- Where it sits: in the corner under a robot's elbow drum, in front of an upright cast wall.
- What it does: shields an opening in that wall, 20 mm wide and 22 mm high, from spatter and knocks. A motor's tail lies behind. It need not seal.
- Datum: the corner where the wall meets the drum's underside.
- The opening's centre is 20 mm below the corner, measured over the opening's middle.
- The drum reaches 41 mm forward of the wall, and the cover must not stand out beyond it.
- The wall offers flat metal down to 80 mm below the corner. On one side it ends 5 mm past the opening; there the drum's underside has curved up by 5 mm, and the motor's side lies open.
- The wall and the drum's underside are as cast, so allow for their tolerance.
- No load but an occasional bump.
- 300 a year.

A sloping lid fills the corner and gives spatter nowhere to settle, so I set the web at 45°. It is 51 mm long, which brings its upper end about 39 mm out, just inside the drum's front.

Laser-cut 2 mm DC01 with three bends is enough for bumps, and needs no tool of its own. A triangular cheek closes each side. Its two free edges are at 45° to the web, so in place one stands upright along the wall and the other lies level under the drum. They stay about 2.6 mm or more clear of the rough castings. Over the cheek at the wall's end the gap grows to about 9 mm, which matters little, as the motor's side is open there anyway.

The web's upper edge comes nearest to the drum, and cast faces at this size can be 1 mm or more out. A 53 mm web would end only 1.3 mm under the drum and 0.9 mm behind its front. At 51 mm it keeps 2.7 mm and 2.4 mm.

The whole is 34 mm wide, 7 mm past the opening on each side. One cheek so stands 2 mm past the wall's end, but the foot is only 26 mm wide and stays on the wall. The cheeks start 4 mm from the foot's bend, so the bends don't tear each other.

The foot is a 14 mm tab, bent to lie flat on the wall, with two 4.5 mm holes 14 mm apart. Their M4 screws go into threads in the wall, 50 mm below the corner.

CAD program (build123d, mm):

```python
"""Wedge cover. A web on XY, outside down, with a cheek bent up at each side and a tab bent down at its foot.

The origin is on the web's outside, where the foot's bend begins. In place that is 2.6 mm in front of the wall and 41 mm
below the corner, and x points 45 degrees up and away from the wall. Only WEDGE_FIXING, the threads in the wall, is in
the elbow casting's own coordinates.
"""

import math
from build123d import *

UP = (0, 0, 1)
FAR = (0, 1, 0)
NEAR = (0, -1, 0)
FRONT = (1, 0, 0)
STOCK = 2.5  # on cast faces that are machined
LEAD_IN = 0.5
CLEARANCE = {3: 3.4, 4: 4.5, 5: 5.5, 6: 6.6, 8: 9, 10: 11, 12: 13.5}


def facing(point, out):
    """The plane at a point that looks along out."""
    return Plane(point, x_dir=FAR if abs(out[0]) > 0.5 else FRONT, z_dir=out)


ELBOW_FRONT = 291
WEDGE_Y, WEDGE_Z, WEDGE_WIDE, WEDGE_SLOPE, WEDGE_LONG, WEDGE_T = 32, 92, 34, 45, 51, 2


def at_y(y):
    return Plane.XZ.offset(-y)


def at_z(z):
    return Plane.XY.offset(z)


def loop(circles, inset=0):
    """The face inside a string drawn counter-clockwise round circles (u, v, radius); a negative radius is a hollow."""
    rings = [(Vector(u, v), r - inset) for u, v, r in circles]
    pairs = list(zip(rings, rings[1:] + rings[:1]))
    normals = [math.atan2((b - a).Y, (b - a).X) - math.acos((r - s) / (b - a).length) for (a, r), (b, s) in pairs]
    point = lambda centre, radius, angle: centre + Vector(math.cos(angle), math.sin(angle)) * radius
    sides = []
    for k, ((a, r), (b, s)) in enumerate(pairs):
        sweep = (normals[k] - normals[k - 1]) % math.tau - (math.tau if r < 0 else 0)
        sides.append(Edge.make_three_point_arc(*(point(a, r, normals[k] - sweep * part) for part in (1, 0.5, 0))))
        sides.append(Edge.make_line(point(a, r, normals[k]), point(b, s, normals[k])))
    return Face(Wire(sides))


def outline(corners, inset=0):
    """The face inside corners (u, v, radius), counter-clockwise, moved in by inset."""
    circles = []
    for before, (u, v, radius), after in zip(corners[-1:] + corners, corners, corners[1:] + corners[:1]):
        a, b = (Vector(u, v) - Vector(before[:2])).normalized(), (Vector(after[:2]) - Vector(u, v)).normalized()
        turn = math.atan2(a.cross(b).Z, a.dot(b))
        radius = max(radius - inset, 1) if turn > 0 else min(-radius - inset, -1)
        centre = Vector(u, v) + Vector(-(a + b).Y, (a + b).X).normalized() * ((radius + inset) / math.cos(turn / 2))
        circles.append((centre.X, centre.Y, radius))
    return loop(circles)


def oblong(size, at=(0, 0)):
    wide, high, radius = size
    return [(at[0] + u * wide / 2, at[1] + v * high / 2, radius) for u, v in ((-1, -1), (1, -1), (1, 1), (-1, 1))]


def disc(radius, at=(0, 0)):
    return Face(Wire.make_circle(radius, Plane((*at, 0))))


def prism(plane, face, start, end, mode=Mode.ADD):
    extrude(plane(start) * face, amount=abs(end - start), dir=plane(end).origin - plane(start).origin, mode=mode)


def section(profile):
    return Face(Wire.make_polygon([(r, 0, z) for r, z in profile]))


def cutters(cut):
    """What one of the cuts takes away, with its mouth at the origin."""
    plug = lambda d, low, high: Solid.make_cylinder(d / 2, high - low, Plane((0, 0, low)))
    r, over = cut.d / 2, cut.above + 0.5
    if cut.kind == "face":
        return Solid.make_box(*cut.size[:2], cut.above, Plane((-cut.size[0] / 2, -cut.size[1] / 2, 0)))
    if cut.kind == "spigot":  # a ring faced off round a spigot
        return Solid.revolve(section([(cut.cored / 2, 0), (r, 0), (r, over), (cut.cored / 2 - LEAD_IN - 0.5, over), (cut.cored / 2, cut.above - LEAD_IN)]), 360, Axis.Z)
    if cut.kind == "seat":
        return Solid.revolve(section([(0, -cut.depth), (r, -cut.depth), (r, -LEAD_IN), (r + LEAD_IN + 0.2, 0.2), (0, 0.2)]), 360, Axis.Z)
    if cut.kind == "back":  # faced from behind, through a bore
        return plug(cut.d, -cut.depth - 2 * STOCK, -cut.depth)
    if cut.kind == "tap" and not cut.through:
        core, floor = r - cut.pitch / 2, -cut.depth - 3 * cut.pitch
        return Solid.revolve(section([(0, floor), (core, floor), (core, -cut.depth), (r, -cut.depth), (r, over), (0, over)]), 360, Axis.Z)
    if cut.size:
        return Solid.extrude(at_z(-cut.depth) * outline(oblong(cut.size)), (0, 0, cut.depth + over))
    return plug(cut.d, -cut.depth - 0.5 * cut.through, over)


def machine(cuts):
    for cut in cuts:
        add([facing(point, cut.out) * cutters(cut) for point in cut.points], mode=Mode.SUBTRACT)


def plate(face, thickness, openings=(), cuts=()):
    with BuildPart() as piece:
        extrude(face, amount=thickness, dir=UP)
        for opening in openings:
            extrude(opening, amount=thickness, dir=UP, mode=Mode.SUBTRACT)
        machine(cuts)
    return piece.part


def holes(points, m):
    return [disc(CLEARANCE[m] / 2, point) for point in points]


WEDGE_FIXING = [(ELBOW_FRONT, WEDGE_Y + side * 7, WEDGE_Z - 8) for side in (-1, 1)]
WEDGE_TAB, WEDGE_BEND = 14, 2  # the tab's length; the inside radius
WEDGE_CHEEK = [(4, 0), (WEDGE_LONG - 3, 0), (WEDGE_LONG / 2 + 0.5, WEDGE_LONG / 2 - 3.5)]  # along the web, and up from the bend

half, outer = WEDGE_WIDE / 2 - WEDGE_T - WEDGE_BEND, WEDGE_T + WEDGE_BEND
with BuildPart() as wedge:
    prism(at_z, Face(Wire.make_polygon([(0, -half), (WEDGE_LONG, -half), (WEDGE_LONG, half), (0, half)])), 0, WEDGE_T)
    start, end = WEDGE_CHEEK[0][0], WEDGE_CHEEK[1][0]
    revolve(Face(Wire.make_polygon([(start, half, 0), (end, half, 0), (end, half, WEDGE_T), (start, half, WEDGE_T)])), Axis((0, half, outer), FRONT), 90)
    prism(at_y, Face(Wire.make_polygon([(x, z + outer) for x, z in WEDGE_CHEEK])), half + WEDGE_BEND, half + outer)
    mirror(about=Plane.XZ)
    root = Face(Wire.make_polygon([(0, -half, 0), (0, half, 0), (0, half, WEDGE_T), (0, -half, WEDGE_T)]))
    hinge = Axis((0, 0, -WEDGE_BEND), NEAR)
    revolve(root, hinge, WEDGE_SLOPE)
    tab = plate(Face(Wire.make_polygon([(-WEDGE_TAB, -half), (0, -half), (0, half), (-WEDGE_TAB, half)])), WEDGE_T, holes([(-8, y - WEDGE_Y) for _, y, _ in WEDGE_FIXING], 4))
    add(tab.rotate(hinge, WEDGE_SLOPE))

result = wedge.part
```
